The rear half of a drone's camera head turns between two joints. Datum: pitch axis at mid-width; z forward, y up.

- Front half: meets at z 15 on a 3 mm wide gasket, outline 61.6 x 52 mm. Its three posts end at z -3, with M2 threads at (-21, -15), (22.5, -16) and (0.8, 18.5); screws come from behind.
- Joints: round cups seat at x 32 and x -31.8, each with a 7 mm spigot and three M2 screws on a 16.5 mm circle. Leads enter at -x. Behind each spigot a rubber plug with a 1.5 mm neck closes the 7 mm hole from inside: a blind one at +x, and one round the leads at -x.
- Stops: 2.5 mm pins at radius 18 mm, behind the axis, 18° below level at +x and 18° above at -x, reach in to 33.9 mm from the middle. Travel ±140°, then stop.
- A crossbar stands 36 mm behind the axis.
- Contents reach z -21.4 and give off 2.3 W.
- Head 123 g. IP55.
- 12,000 a year.

The shell must place two joints on one line, shed heat and stay light. Die-cast aluminium A380 does all three with a 1.05 mm wall, and only the joint seats and three screw holes need machining.

The back lies at z -24, just behind the contents. Its edges are rounded by 5 mm, so the corner sweeps a 32.6 mm radius and clears the crossbar by over 3 mm.

A round pad, 23 mm across, stands out on each side. Slides form the pads; they are then faced, reamed to 7 mm for the spigots and tapped M2. With the wall they are about 2.5 mm thick, which gives the threads a grip that the wall alone could not.

One lug beside each pad, 45° above the forward line at +x and below it at -x, meets its pin after about 144°, one for each direction.

The screws sit in deep wells from behind, so short M2 screws reach the front half's posts. The sides have 1.5° draft.

The part in CadQuery (millimetres):

```python
"""Head shell."""

import math
import cadquery as cq

CAST_DRAFT = 3
CLEAR = {1.6: 1.8, 2: 2.3, 2.5: 2.8, 3: 3.3}
HEAD_HALF = (30.8, 26)
HEAD_CORNER = 7.5
HEAD_SEAM = -15
HEAD_REAR = 24
HEAD_WALL = 1.05
HEAD_PAD = (32, 23)
HEAD_SCREWS, HEAD_POST_END = [(-21, -15), (22.5, -16), (0.8, 18.5)], 3
CUP_SCREWS = 16.5
JOINT_PILOT = (7, 0.8)  # the joint's spigot, which centres it in a reamed hole of this shell: diameter and length
IDLER_FLOAT = 0.2  # the seat at -x lies so much nearer the middle, so that its joint can be pushed together while the head goes in
STOP_RADIUS = 18
PITCH_STOP = (162, -45)


def both(half):
    """The points of the left side, followed by those of the right."""
    return [*half, *((-x, y) for x, y in reversed(half))]


def ring_of(d, count, start=0):
    return [(d / 2 * math.cos(math.radians(start + k * 360 / count)), d / 2 * math.sin(math.radians(start + k * 360 / count))) for k in range(count)]


def polar(radius, angle):
    return ring_of(2 * radius, 1, angle)[0]


def boss(places, d, start, end, draft, plane="XY"):
    """Round posts, d across at their end; with draft they thicken toward their start."""
    root = d / 2 + abs(end - start) * math.tan(math.radians(draft))
    post = cq.Solid.makeCone(root, d / 2, abs(end - start), cq.Vector(0, 0, start), cq.Vector(0, 0, end - start))
    return cq.Workplane(plane).pushPoints(places).eachpoint(lambda place: post.moved(place), True)


CENTRE = [(0, 0)]
LINK_TAPS = ring_of(CUP_SCREWS, 3, 90)
SEAM_Z = -HEAD_SEAM
BACK_Z = -HEAD_REAR
HEAD_SIDES = {side: cq.Plane(origin=(side * (HEAD_PAD[0] - IDLER_FLOAT * (side < 0)), 0, 0), xDir=(0, 0, 1), normal=(-side, 0, 0)) for side in (1, -1)}
HEAD_DRAFT = 1.5
HEAD_PAD_DEPTH = 3.6
HEAD_LUG = (3, 5.5)  # the pitch stops, one for each way: diameter and height


def head_plan(inset, radius):
    """The head's outline with every side moved inward and its corners rounded."""
    x, y = HEAD_HALF[0] - inset, HEAD_HALF[1] - inset
    corner = HEAD_CORNER - inset * (2 - math.sqrt(2))
    points = both([(x - corner, -y), (x, corner - y), (x, y - corner), (x - corner, y)])
    return cq.Sketch().polygon([*points, points[0]]).vertices().fillet(radius)


def head_form(inset=0):
    height = SEAM_Z - BACK_Z - inset
    lean = height * math.tan(math.radians(HEAD_DRAFT))
    seam = head_plan(inset, 7 - inset)
    back = head_plan(inset + lean, 7 - inset - lean)
    return (
        cq.Workplane("XY", origin=(0, 0, SEAM_Z))
        .placeSketch(seam, back.moved(cq.Location((0, 0, -height))))
        .loft(ruled=True)
        .faces("<Z")
        .edges()
        .fillet(5 - inset)
    )


def head_wells():
    return boss(HEAD_SCREWS, 4.4, BACK_Z, -HEAD_POST_END - HEAD_WALL, HEAD_DRAFT)


def head_posts():
    """The screw posts, rooted in the middle of the wall."""
    return head_form(HEAD_WALL / 2).intersect(boss(HEAD_SCREWS, 4.4 + 2 * 1.1, BACK_Z, -HEAD_POST_END, HEAD_DRAFT))


shell = head_form()
for plane in HEAD_SIDES.values():
    shell = shell.union(boss(CENTRE, HEAD_PAD[1], HEAD_PAD_DEPTH, 0, CAST_DRAFT, plane))
    shell = shell.union(boss([polar(STOP_RADIUS, -PITCH_STOP[1])], HEAD_LUG[0], HEAD_PAD[0] - HEAD_HALF[0] + 0.6, -HEAD_LUG[1], HEAD_DRAFT, plane))
shell = shell.cut(head_form(HEAD_WALL)).union(head_posts()).cut(head_wells())

shell = shell.cut(
    cq.Workplane("XY", origin=(0, 0, -HEAD_POST_END - HEAD_WALL))
    .pushPoints(HEAD_SCREWS)
    .circle(CLEAR[2] / 2)
    .extrude(HEAD_WALL)
)
for plane in HEAD_SIDES.values():
    shell = shell.cut(cq.Workplane(plane).pushPoints(LINK_TAPS).circle(2 / 2).extrude(HEAD_PAD_DEPTH))
    shell = shell.cut(cq.Workplane(plane).circle(JOINT_PILOT[0] / 2).extrude(HEAD_PAD_DEPTH))

result = shell
```
